This block closes one end of a linear axis and anchors its toothed belt, which pulls with up to 5,000 N toward the beam. With x outward from the beam's end face, y from the centre and z from the beam's underside, the beam offers M8 threads at (y ±45, z 8) and (±46, 77.5), 4 mm dowels at (±61, 81.5), and nut slots to be kept accessible below at y ±58 and in both sides at z 73. A belt slider 90 long and 79.7 wide rests at z 58 and moves 8 mm along x, drawn by two M6 screws at (±16, 64) whose threads start 9 mm inside its outer end; a cover at z 86.2 presses it down with six M6 at x 20, 51 and 82, y ±36.5. A buffer 30 across with an M8 x 20 stud sits toward the beam at z 41 and takes blows of up to 20 J. The outer face offers a tool four M8 threads at (±25, 20) and (±25, 45), of which those at (25, 20) and (-25, 45) also seat centring sleeves 12 across. The width limit is 140, and 400 blocks are needed a year.

At 400 a year a casting tool does not pay, so the block is milled from 6061-T6 bar: 102 x 140 x 86.

Its pocket is 80 wide and open toward the beam. The upper part is 98 long, the slider's 90 plus 8 of travel. The lower part stops 9 mm earlier. That leaves a 13 mm wall for the tension screws, with 6.5 mm under their heads, while the slider's end passes over it.

The cover screws are tapped into the pocket floor, so their force closes directly through slider and floor. The belt pulls the block onto the beam, and four long M8 hold it there. Two things can push it off: a tool that pulls on the outer face, for which no load is given, and a carriage that strikes the buffer: 20 J, stopped in as little as 5 mm, peak at about 8,000 N, while the four screws clamp with some 60,000 N.

One dowel sits in a round hole. The other sits in a slot that points at the first, with 0.3 mm of room each way, so spacing errors do no harm. Pockets 23 long in underside and flanks let slot nuts enter with the block fitted. The buffer's base is sunk 3 mm.

The part in CadQuery (millimetres):

```python
"""End block."""

import cadquery as cq

PITCH = {3: 0.5, 4: 0.7, 5: 0.8, 6: 1.0, 8: 1.25}
TAP_DRILL = {3: 2.5, 4: 3.3, 5: 4.2, 6: 5.0, 8: 6.8}
LEAD_IN = 0.5
EDGE_BREAK = 0.3
DOWEL_FLOAT, DOWEL_PLAY = 0.3, 0.02  # room on each side of the dowel in the slot: along the slot, across it


class Holes:
    """A pattern of equal holes in one face. Depths count from that face."""

    def __init__(
        self,
        name,
        at,
        kind,  # drilled, reamed or tapped
        d,
        depth,
        sink=0,  # counterbore: diameter
        sunk=0,  # counterbore: depth
        through=False,
        runs_on=0,  # depth of the tap drill, where it goes on as a passage
        broken=False,  # the counterbore's edge, where a hand meets it
    ):
        self.name, self.at, self.kind = name, at, kind
        self.d, self.depth = d, depth
        self.sink, self.sunk = sink, sunk
        self.through, self.runs_on, self.broken = through, runs_on, broken

    @property
    def core_depth(self):
        return self.runs_on or self.depth + 3 * PITCH[self.d]

    @property
    def mouth(self):
        return self.d + 2 * (LEAD_IN if self.d >= 6 else EDGE_BREAK)


def pair(x, y):
    return [(-x, y), (x, y)]


def row(pitch, count):
    return [pitch * (k - (count - 1) / 2) for k in range(count)]


WIDTH = 140
HALF = WIDTH / 2
BUFFER_D = 30
BUFFER_SUNK = 3
BUFFER_STUD = 20
BUFFER_Z = 41
PULLEY_Z = 123
SIDE_SLOT_Z = 73
SLOT_Y = 58
SLOT_W = 14.5
SLOT_LIP = 4.5
SLOT_H = 7
SLOT_TOP = SLOT_LIP + SLOT_H
PORTS = pair(45, 8) + pair(46, 77.5)  # the beam's M8 threads
PROFILE_DOWELS = Holes("end block dowels", pair(61, 81.5), "reamed", 4, 6.2)
BELT_PITCH = 10
BELT_BACK = 2
IDLER_DROP = 3.5
IDLER_R = 40
LAND_Z = PULLEY_Z - IDLER_DROP - IDLER_R - BELT_BACK
END_L = 102
END_H = 86
ENTRY_L, ENTRY_W, ENTRY_DEPTH = 23, 11, 9  # slot nuts enter the side slots here
NUT_ENTRY_DEPTH = SLOT_TOP + 0.5  # and the mounting slots through like pockets in the underside
COVER_PITCH, COVER_ROW = 31, 36.5
CLAMP_TEETH, TAKE_UP = 9, 8
SLIDER_L = CLAMP_TEETH * BELT_PITCH
SLIDER_H = 19.5
POCKET_L, POCKET_W, POCKET_R, POCKET_FLOOR = SLIDER_L + TAKE_UP, 80, 12, LAND_Z - SLIDER_H
STEP_L = 9
STEP_H = 13
STEP_R = 6.5
DRAW_Z = 6
END_SCREWS = Holes("end block screws", PORTS, "drilled", 9, END_L, 14, 9, through=True, broken=True)
DRAW_SCREWS = Holes("tension screws", pair(16, POCKET_FLOOR + DRAW_Z), "drilled", 6.6, END_L - POCKET_L + STEP_L, 11, 6.5, through=True, broken=True)
TOOL_THREADS = Holes("tool screws", [(-25, 20), (25, 45)], "tapped", 8, 18)
TOOL_CENTRES = Holes("tool screws with centring sleeves", [(-x, y) for x, y in TOOL_THREADS.at], "tapped", 8, 18, 12, 2.5, broken=True)
BUFFER_SEAT = Holes("buffer", [(0, BUFFER_Z)], "tapped", 8, BUFFER_SUNK + BUFFER_STUD + 2, BUFFER_D + 1, BUFFER_SUNK)
COVER_THREADS = Holes("cover screws", [(END_L / 2 + x, y) for y in (-COVER_ROW, COVER_ROW) for x in row(COVER_PITCH, 3)], "tapped", 6, 16, 6.4, 1)
END_INNER = cq.Plane((0, 0, 0), (0, -1, 0), (-1, 0, 0))
END_OUTER = cq.Plane.named("YZ", (END_L, 0, 0))
END_TOP = cq.Plane.named("XY", (0, 0, END_H))


def drill(part, face, *patterns):
    """Cuts hole patterns into a face of the part. Tapped and reamed mouths are chamfered, unless counterbored."""
    part = part.copyWorkplane(cq.Workplane(face))
    for h in patterns:
        if h.sink:
            part = part.pushPoints(h.at).cboreHole(h.d, h.sink, h.sunk, h.depth)
        elif h.kind == "drilled":
            part = part.pushPoints(h.at).hole(h.d, h.depth)
        else:
            part = part.pushPoints(h.at).cskHole(h.d, h.mouth, 90, h.depth)
        if h.kind == "tapped" and not h.through:
            part = part.pushPoints(h.at).hole(TAP_DRILL[h.d], h.core_depth)
        if h.broken:
            part = part.pushPoints(h.at).cskHole(h.sink, h.sink + 2 * EDGE_BREAK, 90, h.sunk)
    return part


def dowel_hole(dowels):
    """The round seat of a pair of dowels."""
    return Holes(dowels.name, dowels.at[:1], dowels.kind, dowels.d, dowels.depth)


def dowel_seats(part, face, dowels):
    """Cuts hole and slot for a pair of dowels into a face of the part, each with its lead-in."""
    width = dowels.d + 2 * DOWEL_PLAY
    part = (
        drill(part, face, dowel_hole(dowels))
        .pushPoints(dowels.at[1:])
        .slot2D(2 * DOWEL_FLOAT + width, width)
        .cutBlind(-dowels.depth)
    )
    centre = face.toWorldCoords(dowels.at[1])
    reach = cq.Vector(dowels.d, dowels.d, dowels.d)
    mouth = cq.selectors.BoxSelector((centre - reach).toTuple(), (centre + reach).toTuple(), boundingbox=True)
    return part.edges(mouth).chamfer(EDGE_BREAK)


block = cq.Workplane("XY").box(END_L, WIDTH, END_H, centered=(False, True, False))
block = block.cut(
    cq.Workplane("XY")
    .pushPoints([(0, -SLOT_Y), (0, SLOT_Y)])
    .slot2D(2 * ENTRY_L, SLOT_W)
    .extrude(NUT_ENTRY_DEPTH)
)
for way in (1, -1):
    block = block.cut(
        cq.Workplane("XZ")
        .workplane(offset=way * HALF)
        .center(0, SIDE_SLOT_Z)
        .slot2D(2 * ENTRY_L, ENTRY_W)
        .extrude(-way * ENTRY_DEPTH)
    )
block = block.faces("<Y or >Y or <Z or >Z").edges().chamfer(EDGE_BREAK)
for length, corner, floor in ((POCKET_L, POCKET_R, POCKET_FLOOR + STEP_H), (POCKET_L - STEP_L, STEP_R, POCKET_FLOOR)):
    block = block.cut(
        cq.Workplane(END_TOP)
        .rect(2 * length, POCKET_W)
        .extrude(floor - END_H)
        .edges("|Z")
        .fillet(corner)
    )
block = drill(block, cq.Plane.named("XY", (0, 0, POCKET_FLOOR)), COVER_THREADS)
block = drill(block, END_INNER, BUFFER_SEAT)
block = dowel_seats(block, END_INNER, PROFILE_DOWELS)
block = drill(block, END_OUTER, END_SCREWS, DRAW_SCREWS, TOOL_THREADS, TOOL_CENTRES)

result = block
```
